We have a servo motor and a long, thin drive shaft in line with it, and need the piece that joins them. The shaft grows by up to 0.35 mm as the robot warms and is drawn out forward when the wrist is changed, so it must slide.

From the motor's mounting face:
- Motor: a centring lip to 6; shaft Ø19 to 30, key 6 × 6 × 20, sideways.
- Drive shaft: external involute spline, module 0.5, 20 teeth, pressure angle 20°, tips Ø11, roots Ø8.75, from 32 to 44, then a thinner neck.
- A gear with a Ø25 bore starts at 34 and turns at another speed. A hollow shaft begins inside it at 52.
- Once the motor is in, the only way in for a hexagon key is a 10 mm port straight above the axis, at 20.

Torque 4.7 Nm at peak, reversing, at up to 2,950 rpm, in grease. 300 a year.

The spline already settles how the shaft slides, so I give it a matching internal one and clamp the other end to the motor.

The body is Ø32 from 8 to 32, which keeps 2 mm from the motor's lip and from the gear. From there a Ø20 nose runs to 46 inside the gear's bore, 2.5 mm clear all round. The nose covers the whole spline with 2 mm to spare.

Peak torque puts 4.7 / 0.005 = 940 N on the teeth. If only half of them bear, that is about 8 MPa, so wear from the sliding matters more than strength. 42CrMo4 suits that.

It is turned and bored from bar, then the keyway is slotted and the spline broached. A Ø26 groove at the bottom of the Ø19 bore lets the slotting tool run out before the smaller spline. The M6 set screw sits at 20, a quarter turn from the key, right under the port.

The model, in CadQuery:

```python
"""A6 coupling. z runs forward along the shaft, with the motor's mounting face at z = 90; y points up to the port, x sideways to the key."""

import math
import cadquery as cq

LEAD = 0.5  # lead-in chamfer of every spigot, shaft and seat


def polar(radius, angle):
    return radius * math.cos(math.radians(angle)), radius * math.sin(math.radians(angle))


KEY_WIDTH, KEY_IN_HUB = 6, 2.8  # DIN 6885 A
PILOT_L = 6
MOTOR_SHAFT_D, MOTOR_SHAFT_L = 19, 30
KEYWAY_RELIEF = 4
BOX_REAR = 90
A5_WHEEL_START = 124
COUPLING_SCREW_X = 110
FACE_GAP = 2  # between faces that turn against each other
MOTOR_SHAFT_TO = BOX_REAR + MOTOR_SHAFT_L
SPLINE_MODULE, SPLINE_TEETH, SPLINE_END = 0.5, 20, MOTOR_SHAFT_TO + 14
COUPLING_FROM, COUPLING_SHOULDER, COUPLING_TO = BOX_REAR + PILOT_L + FACE_GAP, A5_WHEEL_START - FACE_GAP, SPLINE_END + 2
COUPLING_R, NECK_R = 32 / 2, 20 / 2
SHAFT_R, SPLINE_R = MOTOR_SHAFT_D / 2, SPLINE_MODULE * (SPLINE_TEETH - 2) / 2
SPLINE_TIP_ROOM = 0.1


def half_tooth(module, teeth, radius):
    """Half the angle that a 20 degree involute tooth takes up at that radius."""
    pitch_r, pressure = module * teeth / 2, math.radians(20)
    roll = math.acos(min(1, pitch_r * math.cos(pressure) / radius))
    return math.pi * module / 2 / (2 * pitch_r) + math.tan(pressure) - pressure - math.tan(roll) + roll


def tooth_flank(module, teeth, beyond):
    """Radii from a tooth's root outward, each with half its angle there."""
    pitch_r = module * teeth / 2
    root, tip = pitch_r - 1.25 * module, pitch_r + module + beyond
    return [(r, math.degrees(half_tooth(module, teeth, r))) for r in (root + (tip - root) * k / 4 for k in range(5))]


def spur_outline(module, teeth, start, beyond=0):
    """Involute teeth, the first on +x; their flanks may run on beyond the tips."""
    flank = tooth_flank(module, teeth, beyond)
    tip = flank[-1][0]
    step = 360 / teeth
    sketch = cq.Workplane("XY", origin=(0, 0, start))
    for k in range(teeth):
        rising, falling = [[polar(r, k * step + way * half) for r, half in flank] for way in (-1, 1)]
        sketch = sketch.lineTo(*rising[0]) if k else sketch.moveTo(*rising[0])
        sketch = (
            sketch.spline(rising[1:], includeCurrent=True)
            .threePointArc(polar(tip, k * step), falling[-1])
            .spline(falling[-2::-1], includeCurrent=True)
        )
    return sketch.close()


# the turned body with its stepped bore, as (radius, z)
coupling = (
    cq.Workplane("XZ")
    .polyline([
        (COUPLING_R - LEAD, COUPLING_FROM),
        (COUPLING_R, COUPLING_FROM + LEAD),
        (COUPLING_R, COUPLING_SHOULDER - LEAD),
        (COUPLING_R - LEAD, COUPLING_SHOULDER),
        (NECK_R, COUPLING_SHOULDER),
        (NECK_R, COUPLING_TO - LEAD),
        (NECK_R - LEAD, COUPLING_TO),
        (SPLINE_R + LEAD, COUPLING_TO),
        (SPLINE_R, COUPLING_TO - LEAD),
        (SPLINE_R, MOTOR_SHAFT_TO + LEAD),
        (SPLINE_R + LEAD, MOTOR_SHAFT_TO),
        (SHAFT_R, MOTOR_SHAFT_TO),
        (SHAFT_R, COUPLING_FROM + LEAD),
        (SHAFT_R + LEAD, COUPLING_FROM),
    ])
    .close()
    .revolve(360, (0, 0, 0), (0, 1, 0))
)

# recess at the end of the keyway
recess = cq.Workplane("XY", origin=(0, 0, MOTOR_SHAFT_TO - KEYWAY_RELIEF)).circle(26 / 2).extrude(KEYWAY_RELIEF - 1)

hub_keyway = cq.Workplane("XY", origin=(0, 0, COUPLING_FROM)).box(
    SHAFT_R + KEY_IN_HUB,
    KEY_WIDTH,
    MOTOR_SHAFT_TO - KEYWAY_RELIEF - COUPLING_FROM,
    centered=(False, True, False),
)

spline = spur_outline(SPLINE_MODULE, SPLINE_TEETH, MOTOR_SHAFT_TO, SPLINE_TIP_ROOM).extrude(COUPLING_TO - MOTOR_SHAFT_TO)

# M6 clamping screw, through into the bore
coupling_hole = cq.Workplane("XZ", origin=(0, COUPLING_R, COUPLING_SCREW_X)).circle(6 / 2).extrude(8)

result = coupling.cut(recess).cut(hub_keyway).cut(spline).cut(coupling_hole)
```
